One of two side plates in a wet, outdoor lance feeder, 120 a year; positions are (y, z) from the box's front and the floor. It seats 28x8 bearings at (86, 61 and 151), guides idler slides 35.8 mm high, reaching 20 mm ahead and 37 behind (256.4, 61 and 151), with ±3 mm travel and M5 jack screws behind, lets a 16 mm yoke rise 13 and sink 4.5 mm from (171.2, 149), and clears an 18x14 arm at (171.2, 67). It takes M5 screws at (20 and 320, 106±19), (171.2±26, 67), (256.4, 61±23.5 and 151±23.5), (151.2 and 187.2, 174.5), (18.6, 52.1) and on the motor's 51 mm circle round the lower bearing, M6 spacers at (18 and 322, 30 and 72), M4 screws from below at y 62, 109, 198 and 300, and 19 N m of motor torque, between walls at y 11 and 329. The motor's flange is centred by a 23.95 mm pilot that enters the plate 1.5 mm from outside, behind the lower bearing, and the plate stands on a tray whose upper face is at z 4.5.

Nearly everything here is a position in one plane, so the piece is a flat 8 mm plate of 6061. The laser cuts its outline and windows, which also take out weight. Bearing seats, spacer pilots and slide guides are then milled in one set-up, so that the shafts stay in line.

- **Bearings:** seats of 28.02 mm, 6 mm deep, with a 24 mm lip behind.
- **Slides:** windows 36 mm high. The outer face is milled to 7.5 mm from the inner one there, so the plate's rolled thickness doesn't enter the idlers' end float.
- **Yoke:** a slot 16.2 mm wide from z 136.5 to 170, whose round ends are the stops.
- **Spacers:** 9 mm pilots, 4.5 mm deep, set the two plates in line.
- **Motor:** 19 N m on a 25.5 mm radius puts 186 N on each of four M5 threads.

The bottom edge has M4 threads 9 mm deep.

The part in CadQuery (millimetres):

```python
"""Right frame plate."""

import math
import cadquery as cq

SIDES = (-1, 1)
PITCHES = {3: 0.5, 4: 0.7, 5: 0.8, 6: 1, 8: 1.25}
CLEARANCE = {3: 3.4, 4: 4.5, 5: 5.5, 6: 6.6, 8: 8.4}
BOX_L = 340
BOX_H = 215
FOOT_T = 3
TOP_Z = FOOT_T + BOX_H
LANCE_Z = 106
WALL = 11
TIE_Y, TIE_ZS = 18, (30, 72)  # side screws
TRAY_T = 1.5
TRAY_SCREW_YS, FOOT_SCREW_YS = (62, 300), (109, 198)
PITCH, LINKS, SPROCKET_TEETH = 9.525, 50, 14  # ISO 606 06B-1
PITCH_R = PITCH / (2 * math.sin(math.pi / SPROCKET_TEETH))
RUN_LINKS = (LINKS - SPROCKET_TEETH) // 2
LIFT, RAMP_LINKS = 6.2, 4  # the rails raise the working runs into the lance; between the sprockets 20 stay open for its fitting
RAMP_PITCH = math.sqrt(PITCH ** 2 - (LIFT / RAMP_LINKS) ** 2)
SLACK = 2 * RAMP_LINKS * (PITCH - RAMP_PITCH)  # hangs in the lower return run
IDLER_TURNS = (0, 5.5)  # degrees: the upper idler is rolled forward on its chain, which frees 2.4 of it; the shoe's whole drop takes 2.1
MODULE = 2
GEAR_TEETH = 45
SHAFT_GAP = MODULE * GEAR_TEETH
LOW_Z, HIGH_Z = LANCE_Z - SHAFT_GAP / 2, LANCE_Z + SHAFT_GAP / 2
SHAFT_ZS = (LOW_Z, HIGH_Z)
DRIVE_Y = 86
IDLER_Y = DRIVE_Y + RUN_LINKS * PITCH - SLACK
IDLER_YS = [IDLER_Y - PITCH_R * math.sin(math.radians(turn)) for turn in IDLER_TURNS]
CLAMP_Y = (DRIVE_Y + IDLER_Y) / 2
CROWN_Y = CLAMP_Y + IDLER_YS[1] - IDLER_Y  # the middle of the upper return run
LANCE_D = 11
FITTING_MAX = 20  # lances of 11 to 15 go in fitting first, and this is the largest
SHOE_DROP = 4.5  # follows 1.6 of wear on the grooves' flanks, and stops the smallest lance short of the steel backs
FRAME_T = 8
FRAME_TOP = 181
FRAME_NOSE_TOP = 134
FRAME_BOTTOM = FOOT_T + TRAY_T
FRAME_END = WALL + 0.5  # the cut edges stay clear of the end plates
WINDOWS = [(31, 57, 14, 98), (31, 47, 105, 125), (67, 104, 14, 34), (66, 111, 90, 128), (125, 152, 90, 128), (114, 139, 14, 82), (108, 137, 136, 168), (152, 191, 14, 48),
           (160, 184, 81, 127), (205, 225, 14, 82), (205, 225, 136, 173), (192, 310, 93, 119), (233, 292, 14, 30)]  # y0, y1, z0, z1
WINDOW_R = 5
BEARING_D = 28
SEAT_DEPTH = 6
LIP_D = 24
SEAT_D, LEAD_IN = BEARING_D + 0.02, 0.5  # H7: the outer rings slide in, and only the turning inner rings are pressed
SLIDE_H = 36
SLIDE_FRONT = 20
SLIDE_TRAVEL = 3
SLIDE_SCREW_Z = 23.5
SLIDE_WINDOW_END = 312
LAND_T, LAND_W = 7.5, 50  # milled on the outer face and measured from the inner one, so the plate's rolled thickness doesn't enter the idlers' end float
PILOT_D = 9
PILOT_DEPTH = 4.5
CROSS_T = 18
CROSS_SCREW_Z = 19
SUPPORT_T = 14
SUPPORT_RISE = 6
ARM_W = 18
PAD_Y = 26
YOKE_D = 16
YOKE_PLAY = 0.2
SADDLE_SINK = 3
YOKE_Z = HIGH_Z - SUPPORT_RISE + SUPPORT_T / 2 - SADDLE_SINK
SHOE_LIFT = math.ceil((FITTING_MAX - LANCE_D) * math.sqrt(2))  # opens the grooves for the largest fitting
CROWN_Z = 174.5
CROWN_SCREW_Y = 18
RUN_OUT = 1.6  # under those screws' heads the frame's thread is drilled away
EDGE_THREAD = 9
TIES = [(y, z) for y in (TIE_Y, BOX_L - TIE_Y) for z in TIE_ZS]
CROSS_Y = WALL + CROSS_T / 2
CROSS_SCREWS = [(y, LANCE_Z + side * CROSS_SCREW_Z) for y in (CROSS_Y, BOX_L - CROSS_Y) for side in SIDES]
SUPPORT_SCREWS = [(CLAMP_Y + side * PAD_Y, LOW_Z + SUPPORT_RISE) for side in SIDES]
CROWN_SCREWS = [(CROWN_Y + side * CROWN_SCREW_Y, CROWN_Z) for side in SIDES]
SLIDE_SCREWS = [(IDLER_Y, z + side * SLIDE_SCREW_Z) for z in SHAFT_ZS for side in SIDES]
SLIDE_WINDOWS = [(IDLER_Y - SLIDE_FRONT - SLIDE_TRAVEL - 1, SLIDE_WINDOW_END, z - SLIDE_H / 2, z + SLIDE_H / 2) for z in SHAFT_ZS]
YOKE_SLOT = (YOKE_Z - YOKE_D / 2 - SHOE_DROP, YOKE_Z + YOKE_D / 2 + SHOE_LIFT)  # z0, z1
FLANGE_PCD = 51
FLANGE_HOLES = [(FLANGE_PCD / 2 * math.cos(math.radians(a)), FLANGE_PCD / 2 * math.sin(math.radians(a))) for a in (45, 135, 225, 315)]
FLANGE_SCREWS = [(DRIVE_Y + u, LOW_Z + v) for u, v in FLANGE_HOLES]
GUARD_DROOP = 7.5
GUARD_SCREW = 68
GUARD_FIXING = (DRIVE_Y - GUARD_SCREW * math.cos(math.radians(GUARD_DROOP)), LOW_Z - GUARD_SCREW * math.sin(math.radians(GUARD_DROOP)))


def window(u0, u1, v0, v1, radius=WINDOW_R):
    """A cutter with rounded corners, as thick as the plate."""
    return cq.Workplane("XY").box(u1 - u0, v1 - v0, FRAME_T, centered=False).edges("|Z").fillet(radius).translate((u0, v0, 0))


def core(size):
    return round(size - PITCHES[size] + 0.01, 1)


def frame_blank():
    """The flat shape of both frame plates: x runs along the box and y up."""
    corners = [(FRAME_END, FRAME_BOTTOM, 2), (BOX_L - FRAME_END, FRAME_BOTTOM, 2), (BOX_L - FRAME_END, FRAME_TOP, 5), (DRIVE_Y - 20, FRAME_TOP, 10),
               (DRIVE_Y - 32, FRAME_NOSE_TOP, 8), (FRAME_END, FRAME_NOSE_TOP, 5)]
    blank = cq.Workplane("XY").polyline([(y, z) for y, z, _ in corners]).close().extrude(FRAME_T)
    for y, z, radius in corners:
        blank = blank.edges(cq.selectors.NearestToPointSelector((y, z, FRAME_T / 2))).fillet(radius)
    for sizes in WINDOWS:
        blank = blank.cut(window(*sizes))
    arm_w, arm_h, arm_z = ARM_W + 2, SUPPORT_T + 2, LOW_Z + SUPPORT_RISE
    return blank.cut(window(CLAMP_Y - arm_w / 2, CLAMP_Y + arm_w / 2, arm_z - arm_h / 2, arm_z + arm_h / 2, 2))


def seat(d, depth, lip, through):
    """The room of a bored seat with a lead-in, and of the smaller hole behind it."""
    return (
        cq.Workplane("XZ")
        .polyline([(0, 0), (d / 2 + LEAD_IN, 0), (d / 2, LEAD_IN), (d / 2, depth), (lip / 2, depth), (lip / 2, through), (0, through)])
        .close()
        .revolve(360, (0, 0, 0), (0, 1, 0))
    )


part = frame_blank()
for sizes in SLIDE_WINDOWS:
    part = part.cut(window(*sizes))
part = part.cut(
    cq.Workplane("XY")
    .center(CLAMP_Y, sum(YOKE_SLOT) / 2)
    .slot2D(YOKE_SLOT[1] - YOKE_SLOT[0], YOKE_D + YOKE_PLAY, 90)
    .extrude(FRAME_T)
)
for d, places in ((CLEARANCE[5], CROSS_SCREWS + SUPPORT_SCREWS), (5, SLIDE_SCREWS + CROWN_SCREWS + FLANGE_SCREWS + [GUARD_FIXING])):
    part = part.cut(cq.Workplane("XY").pushPoints(places).circle(d / 2).extrude(FRAME_T))

part = part.cut(cq.Workplane("XY").box(LAND_W, TOP_Z, FRAME_T, centered=False).translate((IDLER_Y - LAND_W / 2, 0, LAND_T)))

for z in SHAFT_ZS:
    part = part.cut(seat(SEAT_D, SEAT_DEPTH, LIP_D, FRAME_T).translate((DRIVE_Y, z, 0)))
    part = part.cut(cq.Workplane("YZ", origin=(SLIDE_WINDOW_END, z, FRAME_T / 2)).circle(CLEARANCE[5] / 2).extrude(BOX_L))
for y, z in TIES:
    part = part.cut(seat(PILOT_D, PILOT_DEPTH, CLEARANCE[6], FRAME_T).translate((y, z, 0)))

part = part.cut(cq.Workplane("XY", origin=(0, 0, FRAME_T)).pushPoints(CROWN_SCREWS).circle(CLEARANCE[5] / 2).extrude(-RUN_OUT))

# blind threads, drilled three pitches deeper
edge_screws = [(y, 0) for y in TRAY_SCREW_YS + FOOT_SCREW_YS]
for d, depth in ((4, EDGE_THREAD), (core(4), EDGE_THREAD + 3 * PITCHES[4])):
    part = part.cut(cq.Workplane("XZ", origin=(0, FRAME_BOTTOM, FRAME_T / 2)).pushPoints(edge_screws).circle(d / 2).extrude(-depth))

result = part
```
